This piece joins a clear lid to its hinge, and tells a switch when the lid is shut. Sizes are with the lid shut, from the hinge axis and the lid's middle.

- Two hinge lugs behind it, at ±40 mm, have M3 threads 8 and 18 mm above the axis. A 0.8 mm metal guard, 124 mm long, lies between; it wraps the lower edge with a bend of 0.8 mm inner radius. The guard's front face is 8 mm in front of the axis.
- The lid's flange, 207 mm long, slides up and down on this piece's front face, 11 mm in front of the axis. M4 clamp screws pass at ±83.5, 16.5 mm above it.
- The deck is 8 mm below the axis. A slot in it, 4.4 mm wide at -70 and from 7.4 to 13.9 mm in front of the axis, leads to a switch plunger 10.4 mm in front. Its free top is 9.45 mm below the axis. It trips after 1.2 mm and bottoms at 2.2 mm.
- A push on the open lid gives 1.3 N m about the axis.
- 60 a year.

The lid's flange slides over the front, so nothing may stand proud there. I laser-cut a flat strip from 3 mm aluminium, 207 × 37 mm, which fills the space between guard and flange. The four lug screws are countersunk to 6.8 mm, which takes 1.7 mm of the thickness. The clamp holes are 4.5 mm.

The switch needs no piece of its own. A tongue on the lower edge, 3 mm wide and 4 mm long, reaches 11 mm below the axis and presses the plunger by 11 - 9.45 = 1.55 mm. That lies between trip and bottom. It has 0.7 mm on each side in the slot.

The lower edge is cut back by 0.8 mm over 126 mm to make room for the guard's bend.

The 1.3 N m twists the strip between lugs and clamps, half on each side: 3 × 650 / (37 × 3²) = 6 MPa. Powder coating finishes it.

CAD program (CadQuery, mm):

```python
"""Rear strip. Its origin is the middle of the lower edge on the rear face, 7 mm below the hinge axis and 8 mm in front of it.
y points up, z forward, and x to the right as seen from the front."""

import cadquery as cq

CLEAR = {2: 2.4, 3: 3.4, 4: 4.5}  # clearance holes
LID_L = 207
STRIP_W, STRIP_T, STRIP_R = 37, 3, 1
EDGE_DROP = 7
CLAMP_X, CLAMP_UP = 83.5, 23.5
GUARD_L = 124
GUARD_T = 0.8
LUG_X = 40
LUG_SCREWS = (8, 18)
SINK = {2: 4, 3: 6.8}  # countersinks
SWITCH_X = -70
TONGUE_W, TONGUE_L, TONGUE_R = 3, 4, 0.5
LUG_HOLES = [(i * LUG_X, EDGE_DROP + z) for i in (-1, 1) for z in LUG_SCREWS]

# room for the guard's bend
bend_room = cq.Workplane("XY").rect(GUARD_L + 2, 2 * GUARD_T).extrude(STRIP_T)

# the tongue that works the lid switch
tongue = (
    cq.Workplane("XY")
    .center(SWITCH_X, 0)
    .rect(TONGUE_W, 2 * TONGUE_L)
    .extrude(STRIP_T)
    .edges("|Z")
    .fillet(TONGUE_R)
)

strip = (
    cq.Workplane("XY")
    .box(LID_L, STRIP_W, STRIP_T, centered=(True, False, False))
    .edges("|Z")
    .fillet(STRIP_R)
    .cut(bend_room)
    .union(tongue)
    .faces(">Z")
    .workplane(origin=(0, 0, STRIP_T))
    .pushPoints([(-CLAMP_X, CLAMP_UP), (CLAMP_X, CLAMP_UP)])
    .hole(CLEAR[4])
    .pushPoints(LUG_HOLES)
    .cskHole(CLEAR[3], SINK[3], 90)
)

result = strip
```
